A steel tube guides the cables up through the robot's first joint and must stand still while the arm turns round it. It needs a foot to hold it to the base.

Datum: the flat underside of the base's roof, on the turning axis. The tube passes up through an 82 mm bore there. Below the datum its end is turned to 79.6 mm over 6 mm, under a shoulder 82 mm across. The bore's mouth has an open recess for an O-ring, 88.8 mm wide and 2 mm deep, which the foot must cover, as grease stands above it. Four M6 threads lie on a 106 mm circle; the flat face is 284 mm across.

The cables may twist the tube with 20 N m. The tube is mild steel. Figure on 1,500 a year.

A flat ring is enough: it closes the O-ring's recess, holds four screws and gives the tube a shoulder to stand on. I cut it by laser from 6 mm S235, which welds readily to the mild steel tube.

The bore is 80, so the tube's 79.6 end drops in and its shoulder rests on the ring's upper face. At 6 thick the ring is flush with the tube's end, and the weld goes on the underside, away from the sealing face. It must run all round without a break, since grease can creep under the shoulder and down the 0.2 mm gap round the tube's end, which the O-ring doesn't close.

Outside it is 128. That covers the 88.8 recess with about 20 to spare all round and leaves 6 of metal beyond the 10 mm screw heads. The holes are 7 for M6, since the tube's seat in the base does the centring. A twist of 20 N m puts only 20 / (0.053 × 4) = 94 N on each screw. After welding, the unit is blackened.

The model, in CadQuery:

```python
"""Tube flange. z = 0 is the face that lies against the base's roof, and z points down."""

import math
import cadquery as cq

TUBE_D = 80
TUBE_FLANGE = 128
TUBE_FLANGE_T = 6


def polar(r, angle, centre=(0, 0)):
    return centre[0] + r * math.cos(math.radians(angle)), centre[1] + r * math.sin(math.radians(angle))


def circle_of(r, count, start=None):
    return [polar(r, (180 / count if start is None else start) + 360 * k / count) for k in range(count)]


TUBE_SCREWS = circle_of(TUBE_FLANGE / 2 - 11, 4)

result = (
    cq.Workplane("XY")
    .circle(TUBE_FLANGE / 2)
    .circle(TUBE_D / 2)
    .pushPoints(TUBE_SCREWS)
    .circle(3.5)
    .extrude(TUBE_FLANGE_T)
)
```
